A robot arm swings from 76 degrees back to 76 degrees out, and must know at power-up which way its home lies, 20 degrees back. A slotted photo switch, its slot open toward the arm's shaft from 21.5 to 29 mm radius, should be dark from home outward and clear from home backward. The part sits on the end face of a 40-tooth pulley, whose belt runs at 40 mm outside diameter and has nothing to hold it in on that side; three M3 screws on an 18 mm circle go into the shaft, one of them in line with the switch when the arm is at zero, and a line passes through the shaft's 11 mm bore. The switch's slot is 6 mm high, and its middle lies 0.5 mm out from the pulley's end face. A second, mirrored arm needs one too: 400 a year.

One flat disc can do both jobs. Its round part is 41 mm across, just larger than the belt, so it serves as the pulley's missing flange and still clears the switch by 1 mm.

A sector of 26.5 mm radius reaches 5 mm into the slot. From home to full reach is 96 degrees, and the sector spans 100, so the switch stays dark a little past the end of travel. Its working edge lies 20 degrees from one of the screws, which puts it at the switch when the arm is home. The three holes are symmetrical about that screw, so the mirrored arm takes the same piece turned over.

It is laser-cut from 1 mm 304 sheet: thin enough to run freely in the slot, opaque, and in no need of a coating.

The model, in build123d:

```python
"""R vane. The drive pulley's lower flange. Its sector darkens the switch while the arm is out, so an arm homes by retracting; in the second arm it lies the other way up."""

import math
from build123d import *

CUT = Mode.SUBTRACT


def polar(r, angle, centre=(0, 0)):
    return (centre[0] + r * math.cos(math.radians(angle)), centre[1] + r * math.sin(math.radians(angle)))


def circle_of(count, diameter, first=0, centre=(0, 0)):
    return [polar(diameter / 2, first + 360 * k / count, centre) for k in range(count)]


THREAD = {2.5: (0.45, 2.05, 2.9, 5.2, 4.5, 2), 3: (0.5, 2.5, 3.4, 6.2, 5.5, 2.5), 4: (0.7, 3.3, 4.5, 7.8, 7, 3),
          5: (0.8, 4.2, 5.5, 9.5, 8.5, 4), 6: (1, 5, 6.6, 11, 10, 5), 8: (1.25, 6.8, 9, 14, 13, 6), 10: (1.25, 8.8, 11, 17.5, 16, 8)}
REACH_OUT = 76
RETRACTED = -20                     # both arms' home
R_VANE_T = 1
R_VANE_R = 26.5
R_SWITCH_ANGLE = 255
R_VANE_ARC = (R_SWITCH_ANGLE - REACH_OUT - 4, R_SWITCH_ANGLE - RETRACTED)
SHOULDER_END_SCREWS = circle_of(3, 18, R_SWITCH_ANGLE)
SHOULDER_BORE = 11


def discs(points, d, mode=Mode.ADD):
    with Locations(*points):
        Circle(d / 2, mode=mode)


with BuildPart() as vane:
    with BuildSketch():
        Polygon((0, 0), *(polar(2 * R_VANE_R, a) for a in R_VANE_ARC), align=None)
        Circle(R_VANE_R, mode=Mode.INTERSECT)
        Circle(20.5)
        discs([(0, 0)], SHOULDER_BORE, CUT)
        discs(SHOULDER_END_SCREWS, THREAD[3][2], CUT)
    extrude(amount=R_VANE_T)

result = vane.part
```
